Inside an electron lens the beam runs through an 8 mm thin-walled tube under vacuum, while scan coils surround the tube in air. A ring must seal the tube's lower end to the lens core. The core has a flat-bottomed bore 30 mm across. Its floor lies 7 mm below the datum, and a 7 mm hole carries the beam on from there. The coils' former stands on the datum plane and presses the ring down. The tube reaches to the floor and must slide in from above at assembly. The ring must not disturb the beam's magnetic field. The need is 60 a year.

Two leak paths need closing: along the tube, and under the ring. One turned ring of stainless 316 takes an O-ring for each. The steel is practically non-magnetic and clean in vacuum.

The ring is 29.96 mm across, 7 mm thick and bored 8.1 mm, so it drops into its seat and the tube slides through.

- In the top face, a counterbore 11.2 mm wide and 2.5 mm deep holds an 8 x 2 mm O-ring. It grips the tube with 0.4 mm of squeeze, and the former closes the counterbore.
- In the underside, a 1.52 mm deep groove holds a 20 x 2 mm O-ring, squeezed 0.48 mm when the ring meets the floor.

About 3 mm of metal remain between the two depths. Air pressure adds roughly 33 N in the direction that keeps the lower seal shut.

CAD program (CadQuery, mm):

```python
"""Liner foot."""

import cadquery as cq

SQUEEZE = 0.24  # of an O-ring's cord
SLIP = 0.04  # it comes off what is pushed into a bore
SCAN_BORE = 30
LINER_D = 8
LINER_SEATS = (7, 18)

cord = 2
face_bore = 20
middle = (face_bore + cord) / 2

foot = (
    cq.Workplane("XY")
    .circle((SCAN_BORE - SLIP) / 2)
    .extrude(-LINER_SEATS[0])
    # A rod seal lies in a counterbore.
    .faces(">Z")
    .workplane()
    .cboreHole(LINER_D + 0.1, LINER_D + 1.6 * cord, 1.25 * cord)
    # foot face
    .faces("<Z")
    .workplane()
    .circle(middle + 0.65 * cord)
    .circle(middle - 0.65 * cord)
    .cutBlind((SQUEEZE - 1) * cord)
)

result = foot
```
